- Fixed half of a hand-changed tool coupling. Datum: top face, on which the block above rests, on the axis.
- Above: plastic block, 34 mm bore; M3 threads at radius 28 (75, 187.5, 322.5 degrees); 3 mm dowel at radius 26 (52.5). M6 wrist bolts at radius 25 (30, 120, 210, 300) must be reachable from below with a 5 mm key, yet unable to fall out.
- Round it: locking ring, 32.2 mm bore, its 45 mm neck from 6.8 mm below the datum, its 50 mm body with three lugs to radius 33.5 from 12 mm below, lifted by a wave spring (160 N, 1.2 mm high) on a retaining ring 12.2 mm below the datum.
- Below: the tool's 32 mm cup; its floor, 33.5 mm down, is the axial seat. Radial 4 mm pins (120 and 300 degrees), 3.5 mm above it, clock the tool within half a degree either way.
- A sprung 4.5 mm button at 97.5 degrees carries a 2.5 mm upright pin from radius 21.2 in to 18.6.
- Load: 1.8 N m tipping. Central air passage, sealed at both ends.
- Wet; light; 300 a year.

Aluminium keeps the wrist light. The part is round but for its holes and notches, so it is turned from bar, milled and anodised.

The spigot is 31.94 mm across with a 25 mm bore, which leaves a wall of about 3.5 mm, or 2.3 under the O-ring groove. Its end sits on the cup's floor. Two 60 degree notches there clear the key pins by 0.1 mm at each flank, so the pins clock the tool within 0.4 degrees each way but never hold it off its seat.

The plate is 6.5 mm thick, which leaves 1 mm above and below the button's bore. In the plate the air passage narrows to 16 mm, so that the spring has a floor to push on. A 2.7 mm slot guides the latch pin and stops it at both ends of its travel.

Four 7 mm holes at radius 27 pass a ball-end key, but not the 10 mm bolt heads.

The part in CadQuery (millimetres):

```python
"""Coupling flange. Origin on the face under the block; the pilot rises above it.

The adapter is the plastic block above, and the collar is the tool's cup.
"""

import math
import cadquery as cq

WRIST_Z = 225.5
ADAPTER_ANGLE = 255  # the angles of the block's screws, bolts and dowel count from here
EDGE = 0.4  # broken edges and small lead-ins
LEAD_IN = 0.8  # where a seal goes in
M3_CLEAR = 3.4
PIN_D = 3
LOCATOR_IN = 4.5
REAM_STOCK = 0.2
PRESS = 0.02  # pins m6 in holes reamed to 0.01
SLIP = 0.06  # on the diameter of the spigot and the release button
RUN = 0.1  # on the diameter of pilots
PLAY = 0.3  # between faces that only pass each other
GROOVE_W = 2
GROOVE_DEPTH = 1.2
ADAPTER_H = 38
BOLT_ANGLES = [45, 135, 225, 315]
FEED_D = 34
FLANGE_SCREW_R = 28
FLANGE_SCREW_ANGLES = [67.5, 180, 292.5]  # from ADAPTER_ANGLE; clear of the bolts and the ring's lugs; the flange fits one way only
PLATE_D, PLATE_T = 64, 6.5
FLANGE_PILOT_H, FLANGE_PILOT_GROOVE = 6, 2
SPIGOT_D, SPIGOT_GROOVE = 32, 22.2  # it carries the lock ring, and its end seats on the collar's floor
CLIP_ROOT_D = 30.3
CLIP_T = 1.5
CLIP_GROOVE_W = 1.6
FLANGE_BORE, FLANGE_FEED, FLANGE_WEB = 25, 16, 6.5  # the web holds the latch
FLANGE_SCREW_SEAT, FLANGE_SCREW_BORE = 3.2, 6
FLANGE_DOWEL_R, FLANGE_DOWEL_ANGLE = 26, 157.5  # from ADAPTER_ANGLE
ACCESS_R, ACCESS_D = 27, 7  # a ball-end key, leaning 6 degrees past the ring, reaches each wrist bolt
VEE_ANGLE, VEE_FLOOR = 60, 2  # two notches in the spigot's end find the collar's keys, and clock the tool
VEE_PLAY = 0.1  # at each flank, so that the spigot's end seats and the keys never do
WAVE_H = 1.2
LATCH_ANGLE, LATCH_R, LATCH_TRAVEL = 97.5, 21.2, 2.6
LATCH_PIN_D = 2.5
LATCH_SLOT_W = 2.7
BUTTON_D = 4.5
BUTTON_TAIL = 2.8
SPRING_L = 7.2
RING_H = 11.2
NECK_H = 5.2
RING_ROOF = 4.2
COLLAR_H = 12
KEY_D = 4
KEY_Z = 5.5
KEY_ANGLE = 300
COLLAR_FLOOR = 2
FLANGE_Z = WRIST_Z - ADAPTER_H
RING_DROP = PLATE_T + PLAY + NECK_H
RING_Z = FLANGE_Z - RING_DROP
CLIP_DROP = PLATE_T + PLAY + RING_ROOF + WAVE_H
HUB_Z = RING_Z - RING_H - PLAY - COLLAR_H
SPIGOT_END = FLANGE_Z - HUB_Z - COLLAR_FLOOR
VEE_SLOPE = math.tan(math.radians(VEE_ANGLE / 2))
VEE_APEX = KEY_Z - COLLAR_FLOOR + (KEY_D / 2 + VEE_PLAY) / math.sin(math.radians(VEE_ANGLE / 2))
VEE_DEPTH = VEE_APEX - VEE_FLOOR / 2 / VEE_SLOPE
LATCH_PLAY = (LATCH_SLOT_W - LATCH_PIN_D) / 2
LATCH_SLOT = (LATCH_R - LATCH_TRAVEL + LATCH_PLAY, LATCH_R - LATCH_PLAY)
SPRING_R = LATCH_R - BUTTON_TAIL - SPRING_L


def polar(r, angle, z=0):
    return (r * math.cos(math.radians(angle)), r * math.sin(math.radians(angle)), z)


def radial(r, angle, z):
    """A place on a radius, with its z outward and its x along the tangent."""
    return cq.Plane(origin=polar(r, angle, z), xDir=polar(1, angle + 90), normal=polar(1, angle))


def turned(*points):
    """The half section through (radius, z) points, revolved about z."""
    return cq.Workplane("XZ").polyline(points).close().revolve(360, (0, 0), (0, 1))


def groove(r, z_from, z_to, depth=GROOVE_DEPTH):
    return [(r, z_from), (r - depth, z_from), (r - depth, z_to), (r, z_to)]


pilot, plate, spigot, bore, feed = (FEED_D - RUN) / 2, PLATE_D / 2, (SPIGOT_D - SLIP) / 2, FLANGE_BORE / 2, FLANGE_FEED / 2
flange = turned(
    (bore, FLANGE_PILOT_H), (pilot - LEAD_IN, FLANGE_PILOT_H), (pilot, FLANGE_PILOT_H - LEAD_IN),
    *groove(pilot, FLANGE_PILOT_GROOVE + GROOVE_W, FLANGE_PILOT_GROOVE, GROOVE_DEPTH - RUN / 2), (pilot, 0),
    (plate - EDGE, 0), (plate, -EDGE), (plate, EDGE - PLATE_T), (plate - EDGE, -PLATE_T), (spigot, -PLATE_T),
    *groove(spigot, CLIP_GROOVE_W - CLIP_T - CLIP_DROP, -CLIP_DROP - CLIP_T, spigot - CLIP_ROOT_D / 2),
    *groove(spigot, -SPIGOT_GROOVE, -SPIGOT_GROOVE - GROOVE_W, GROOVE_DEPTH - SLIP / 2),
    (spigot, LEAD_IN - SPIGOT_END), (spigot - LEAD_IN, -SPIGOT_END),
    (bore, -SPIGOT_END), (bore, -FLANGE_WEB), (feed, -FLANGE_WEB), (feed, 0), (bore, 0))

notches = (
    cq.Workplane(radial(0, KEY_ANGLE, -SPIGOT_END))
    .polyline([(-VEE_APEX * VEE_SLOPE, 0), (VEE_APEX * VEE_SLOPE, 0), (VEE_FLOOR / 2, VEE_DEPTH), (-VEE_FLOOR / 2, VEE_DEPTH)])
    .close()
    .extrude(SPIGOT_D, both=True)
)
button_bore = cq.Workplane(radial(SPRING_R, LATCH_ANGLE, -PLATE_T / 2)).circle(BUTTON_D / 2).extrude(plate)

screws = [polar(FLANGE_SCREW_R, ADAPTER_ANGLE + a) for a in FLANGE_SCREW_ANGLES]
result = (
    flange.cut(notches)
    .copyWorkplane(cq.Workplane("XY", origin=(0, 0, -PLATE_T)))
    .pushPoints(screws)
    .circle(FLANGE_SCREW_BORE / 2)
    .cutBlind(PLATE_T - FLANGE_SCREW_SEAT)
    .copyWorkplane(cq.Workplane("XY"))
    .pushPoints(screws)
    .hole(M3_CLEAR)
    .pushPoints([polar(ACCESS_R, ADAPTER_ANGLE + a) for a in BOLT_ANGLES])
    .hole(ACCESS_D)
    .pushPoints([polar(FLANGE_DOWEL_R, ADAPTER_ANGLE + FLANGE_DOWEL_ANGLE)])
    .cboreHole(PIN_D - REAM_STOCK, PIN_D - PRESS, LOCATOR_IN)
    .cut(button_bore)
    .pushPoints([polar(sum(LATCH_SLOT) / 2, LATCH_ANGLE)])
    .slot2D(LATCH_SLOT[1] - LATCH_SLOT[0] + LATCH_SLOT_W, LATCH_SLOT_W, LATCH_ANGLE)
    .cutBlind(-PLATE_T)
)
```
